In a charging head, two small sprung contacts tell the controller that a vehicle is docked. Design the piece that guides them. 300 a year.

It sits on top of a collar, 6 mm thick, that is screwed to the front of a block. Datum: the block's front face, the collar's top face and the centre line.

The contacts are brass strips, 6 wide and 1.5 thick, at x ±9, their middle 0.95 above the collar. They slide 3 mm back. Each has a 2 mm shoulder on its inner side, which at rest spans from 2 mm ahead of the block's face to 0.5 mm behind it, and must stop there. Springs 3.2 mm across push them forward with about 3 N.

The block offers a recess 26.4 wide, 3.5 deep, from 3.2 below the collar's top to 4.2 above. Its bottom opens into the slot of a live power contact, whose upper face lies 2 mm below the collar's top. A vehicle's pad comes to 7 mm ahead of the block. There is no room for screws.

Without screws, the collar has to hold this piece. A heel behind the collar hangs 1.5 mm below its top face, inside the block's recess and 0.5 mm clear of the power contact. Once the collar is screwed on, the holder can't come forward.

The contacts run in grooves that are open below ahead of the block, where the collar closes them. Each groove is 6.4 wide and 1.9 high, which gives 0.2 mm of play on every side. Toward the centre it widens into a pocket for the shoulder. The pocket's front wall, 2 mm ahead of the block, ends the outward stroke. Slots of 3.4 mm through the heel let the springs reach the contacts.

The body is 26 wide and 4 high, with 2.1 mm of roof over the strips. It ends 6 mm ahead of the block, 1 mm short of the pad.

These small stepped pockets would be slow to mill, and 300 a year don't justify a mould. Printed PA12 makes them in one piece and insulates.

Two details allow for the printing. The heel is 3.2 mm long, 0.3 mm less than the recess is deep: one of the full 3.5 mm that came out 0.2 mm long would hold the collar off the block. At rest the springs keep the heel against the collar, so this play doesn't shift the outward stop. And ahead of the block, the body's lower corners are square, so that the grooves' outer walls keep their 0.8 mm all the way down. The 1.6 mm rounding of the other corners would thin them to a feather edge 0.2 mm above the collar.

The model, in CadQuery:

```python
"""Pilot holder. Guides the pilots, the two small contacts, over the collar, which shuts its heel in the block.
The origin lies on the centre line in the plane of the block's front face, 2 mm above the collar's top; the front is toward -Y."""

import cadquery as cq

COLLAR_H = 38
COLLAR_T = 6
PILOT_XS, PILOT_W, PILOT_T, HOLDER_W, HOLDER_H = (-9, 9), 6, 1.5, 26, 4
PILOT_STROKE = 3
PILOT_PLAY = 0.2
PILOT_SHOULDER = (2, 2.5)
HOLDER_SUNK = 3.5
HOLDER_HEEL = 1.5
HEEL_PLAY = 0.3  # between heel and recess floor, so that a long print doesn't hold the collar off the block
PILOT_BORE = (3.4, 16)
PILOT_Z, PILOT_BACK = COLLAR_H / 2 + PILOT_PLAY + PILOT_T / 2, HOLDER_SUNK - PILOT_STROKE


def block(xs, ys, zs):
    return cq.Workplane("XY", origin=(min(xs), min(ys), min(zs))).box(
        abs(xs[1] - xs[0]), abs(ys[1] - ys[0]), abs(zs[1] - zs[0]), centered=False
    )


HOLDER_Z, HOLDER_R = (COLLAR_H + HOLDER_H) / 2, 1.6

floor, high, (step, shoulder_l) = -HOLDER_H / 2, PILOT_T + 2 * PILOT_PLAY, PILOT_SHOULDER

# square lower corners keep the grooves' outer walls whole down to the collar
front = (
    cq.Workplane("XZ")
    .rect(HOLDER_W, HOLDER_H)
    .extrude(COLLAR_T)
    .edges("|Y and >Z")
    .fillet(HOLDER_R)
)
heel = (
    cq.Workplane("XZ", origin=(0, 0, -HOLDER_HEEL / 2))
    .rect(HOLDER_W, HOLDER_H + HOLDER_HEEL)
    .extrude(HEEL_PLAY - HOLDER_SUNK)
    .edges("|Y")
    .fillet(HOLDER_R)
)
part = front.union(heel)

for s, x in zip((-1, 1), PILOT_XS):
    edge = PILOT_W / 2 + PILOT_PLAY
    part = (
        part
        .cut(block((x - edge, x + edge), (-COLLAR_T, HOLDER_SUNK), (floor, floor + high)))
        .cut(block((x, x - s * (edge + step)), (PILOT_BACK - shoulder_l, HOLDER_SUNK), (floor, floor + high)))
        .cut(block((x - PILOT_BORE[0] / 2, x + PILOT_BORE[0] / 2), (0, HOLDER_SUNK), (-HOLDER_H, PILOT_Z - HOLDER_Z + PILOT_BORE[0] / 2)))
    )

result = part
```
